Behind the underdrive piston of a clutch drum, this piece backs a 930 N return spring and holds a pool of oil that balances the piston at up to 6,500 rpm. Surplus oil must spill out near the axis. Its zero is the front face of a snap ring, 56 mm across, on the 53 mm hub, and distances run forward. The spring is 62 mm inside and 74 mm outside; it starts at 38.3 mm and needs a fitted length of 36 to 37 mm. At the outer edge a rubber lip will bridge the last 1.5 mm to the piston's 130 mm bore, in the space between the applied piston at 49.6 mm and a clutch plate at 46.1 mm. A second hub turns round the piece at another speed, with an 87 mm bore up to 25 mm and widening to 103 mm ahead of that. Make 300,000 a year.

The shape is a deep cup with a flange, and at this volume I draw it from 1.8 mm S355 sheet, then pierce it. All bends end with a 3.6 mm inside radius, two thicknesses, which is too tight to draw over. The blank is about 170 mm, 2.05 times the cup's 83 mm, and one draw takes about 1.8 times. So the press draws it in two steps, first to about 100 mm, over radii of 9 mm or more, and then strikes the bends to size.

The cup's end rests on the snap ring and takes the spring, which leaves it 36.5 mm long. Its wall is 84.8 mm across, 1.1 mm a side inside the turning hub. Further forward it opens in a cone, following the wider bore, to a flat flange of 127 mm that fits between piston and plate and carries the lip.

The bore is 53.2 mm, a slip fit on the hub. Four 5 mm holes break into it as notches out to 29.7 mm radius. They set the level at which oil spills, and end inside the spring's 31 mm, so the coil does not cover them.

The part in FreeCAD (millimetres):

```python
"""Spring retainer.

z runs rearward, against the brief's distances; their zero, the snap ring's front face, is at z = 93.8.
"""

import math

import FreeCAD as App
import Part
from FreeCAD import Vector

TAIL_R = 26.5
BALANCE_R = 65
COIL_R = 37
COIL_END = 92
CAP_T, CAP_R, CAP_Z, CAP_BEND, CAP_CONE = 1.8, BALANCE_R - 1.5, 45.7, 4.5, (50.5, 68)
VENTS, VENT_D, VENT_R = 4, 5, 27.2

# corners of the sheet's two skins, half a thickness either side of its middle line
HALF = CAP_T / 2
WALL_R = COIL_R + CAP_BEND
SLOPE = math.atan2(CAP_CONE[1] - CAP_Z - HALF, CAP_CONE[0] - WALL_R)
FOOT = HALF * math.tan(SLOPE / 2)
NECK = HALF * math.tan((math.pi / 2 - SLOPE) / 2)

UPPER = [(CAP_CONE[0] + FOOT, CAP_Z + CAP_T), (WALL_R + HALF, CAP_CONE[1] + NECK),
         (WALL_R + HALF, COIL_END + CAP_T)]
LOWER = [(WALL_R - HALF, COIL_END), (WALL_R - HALF, CAP_CONE[1] - NECK),
         (CAP_CONE[0] - FOOT, CAP_Z)]
CAP_LINE = [(CAP_R, CAP_Z + CAP_T), *UPPER, (TAIL_R + 0.1, COIL_END + CAP_T),
            (TAIL_R + 0.1, COIL_END), *LOWER, (CAP_R, CAP_Z)]


def at_corners(shape, corners):
    """Pick the circular edges swept by the given (radius, height) corners."""
    return [e for e in shape.Edges if isinstance(e.Curve, Part.Circle) and any(
        abs(e.Curve.Radius - r) < 1e-3 and abs(e.Curve.Center.z - z) < 1e-3 for r, z in corners
    )]


outline = Part.makePolygon([Vector(r, 0, z) for r, z in CAP_LINE + CAP_LINE[:1]])
cap = Part.Face(outline).revolve(Vector(0, 0, 0), Vector(0, 0, 1), 360)
cap = cap.makeFillet(CAP_BEND - HALF, at_corners(cap, [UPPER[0], UPPER[1], LOWER[0]]))
cap = cap.makeFillet(CAP_BEND + HALF, at_corners(cap, [UPPER[2], LOWER[1], LOWER[2]]))

vents = []
for i in range(VENTS):
    angle = 2 * math.pi * i / VENTS
    centre = Vector(VENT_R * math.cos(angle), VENT_R * math.sin(angle), COIL_END)
    vents.append(Part.makeCylinder(VENT_D / 2, CAP_T, centre))

result = cap.cut(vents).removeSplitter()
Part.show(result)
```
